Carry the terminals of a 50 kg transformer and give a hoist its grip. Datum: core centre, top of the stack; x forward.

- Two M10 core bolts at x 120, y ±60, in insulating sleeves 13 across.
- M8 floor screws at x 120, y ±102 are tightened from above.
- Coils reach x 98 and 33 high; leads need 10 over them.
- Terminal blocks, from y −60 to 64, grip a lip 3 thick and 12.5 deep, front face at x 118.5. They need windows 5.5 wide on a 7.5 pitch, open 7.5 back along the top, with sills 6.5 down.
- Two hooks up to 12 thick, 250 N each, pulling upward or forward.
- M5 threads for the protective earth's lug and a bonding strap at x 112.5, y 117.
- Room: 270 wide, 70 high.
- Dry cabinet; 1,500 a year.

One folded sheet can be shelf, lip and lifting frame. At 1,500 a year, laser and brake need no press tool. The lip fixes the sheet at 3 mm. S355 in its cold-forming grade takes the 3 mm inside radius; zinc protects it.

The shelf's underside is 46 up, 13 over the coils. An ear at each end joins it to a sole under the core bolt, with a 13.5 hole for the sleeve. Each ear has a 15 mm eye. Pulled upward, it is weakest in the sole at its bend relief, 27.5 wide: 250 N × 29 mm / 41 mm³ = 176 MPa, about 210 MPa with the twist, against 355. The forward pull needs a test.

Holes of 19 mm through shelf and sole pass a key to the floor screws. Twenty windows run right through the lip's bend, so the blocks hook in from above. Round reliefs end the bends where ear, lip and sole part.

The part in CadQuery (millimetres):

```python
"""Bracket. A shelf on two ears, whose soles lie under the front core bolts; the terminals hook on its lip."""

import cadquery as cq

LEG = 60
BOLT_X, BOLT_Y = 2 * LEG, LEG
FIX_Y = 102
SOLE_HOLE = 13.5
SHEET, BEND_R = 3, 3
BRACKET_W, BRACKET_H, EAR_X, EAR_Y = 245, 49, 144, 81.5
SHELF_X, SHELF_CUT = 67, 43
SOLE_X, SOLE_Y, SOLE_CUT, SOLE_RELIEF, RELIEF = 107, 41, 5, 7, 3  # a wide relief eases the ear's root
LIP_X, WINDOW_W, WINDOW_PITCH, WINDOWS = 118.5, 5.5, 7.5, 20
LIP_H, WINDOW_L, WINDOW_D = 12.5, 7.5, 6.5  # the windows run right through the bend
ACCESS_D, ACCESS_X = 19, 122  # a key passes through to the fixing screws
EYE_D, EYE_Y, EYE_Z = 15, 107, 30  # for lifting hooks
EARTH_D, EARTH_Y, EARTH_Z = 5, -89, 36
BOND_X = ACCESS_X - ACCESS_D / 2
BOND_Y = 117

zone = BEND_R + SHEET
edge, ear = BRACKET_W / 2, BRACKET_W / 2 - EAR_Y

shelf = (
    cq.Workplane("XY", origin=(0, 0, BRACKET_H - SHEET))
    .polyline([(SHELF_X, 0), (LIP_X - zone, 0), (LIP_X - zone, EAR_Y), (EAR_X - zone, EAR_Y), (EAR_X - zone, edge),
               (SHELF_X + SHELF_CUT, edge), (SHELF_X, edge - SHELF_CUT)])
    .close()
    .extrude(SHEET)
    .moveTo(LIP_X - zone, EAR_Y - RELIEF / 2)
    .circle(RELIEF / 2)
    .cutBlind(SHEET)
)

sole = (
    cq.Workplane("XY")
    .polyline([(SOLE_X, SOLE_Y), (EAR_X - SOLE_CUT, SOLE_Y), (EAR_X, SOLE_Y + SOLE_CUT), (EAR_X, EAR_Y - SOLE_RELIEF),
               (EAR_X - zone, EAR_Y - SOLE_RELIEF), (EAR_X - zone, edge), (SOLE_X, edge)])
    .close()
    .extrude(SHEET)
    .moveTo(EAR_X - zone, EAR_Y - SOLE_RELIEF / 2)
    .circle(SOLE_RELIEF / 2)
    .moveTo(BOLT_X, BOLT_Y)
    .circle(SOLE_HOLE / 2)
    .cutBlind(SHEET)
)

ear_wall = (
    cq.Workplane("XZ", origin=(0, edge, 0))  # ear
    .moveTo(EAR_X - 2 * zone, 0)
    .lineTo(EAR_X - zone, 0)
    .tangentArcPoint((zone, zone))
    .lineTo(EAR_X, BRACKET_H - zone)
    .tangentArcPoint((-zone, zone))
    .lineTo(EAR_X - 2 * zone, BRACKET_H)
    .line(0, -SHEET)
    .lineTo(EAR_X - zone, BRACKET_H - SHEET)
    .tangentArcPoint((BEND_R, -BEND_R))
    .lineTo(EAR_X - SHEET, zone)
    .tangentArcPoint((-BEND_R, -BEND_R))
    .lineTo(EAR_X - 2 * zone, SHEET)
    .close()
    .extrude(ear)
)

lip = (
    cq.Workplane("XZ")
    .moveTo(LIP_X - 2 * zone, BRACKET_H)
    .lineTo(LIP_X - zone, BRACKET_H)
    .tangentArcPoint((zone, -zone))
    .lineTo(LIP_X, BRACKET_H - LIP_H)
    .line(-SHEET, 0)
    .lineTo(LIP_X - SHEET, BRACKET_H - zone)
    .tangentArcPoint((-BEND_R, BEND_R))
    .lineTo(LIP_X - 2 * zone, BRACKET_H - SHEET)
    .close()
    .extrude(-(EAR_Y - RELIEF))
)

access = cq.Workplane("XY").moveTo(ACCESS_X, FIX_Y).circle(ACCESS_D / 2).extrude(BRACKET_H)
eye = cq.Workplane("YZ", origin=(EAR_X, 0, 0)).moveTo(EYE_Y, EYE_Z).circle(EYE_D / 2).extrude(-SHEET)
bracket = sole.union(ear_wall).union(shelf).union(lip).cut(access).cut(eye).mirror("XZ", union=True)

windows = (
    cq.Workplane("XY", origin=(LIP_X, 0, BRACKET_H))
    .rarray(1, WINDOW_PITCH, 1, WINDOWS)
    .box(2 * WINDOW_L, WINDOW_W, 2 * WINDOW_D)
)
earth = cq.Workplane("YZ", origin=(EAR_X, 0, 0)).moveTo(EARTH_Y, EARTH_Z).circle(EARTH_D / 2).extrude(-SHEET)
bond = cq.Workplane("XY").moveTo(BOND_X, BOND_Y).circle(EARTH_D / 2).extrude(SHEET)

result = bracket.cut(windows).cut(earth).cut(bond)
```
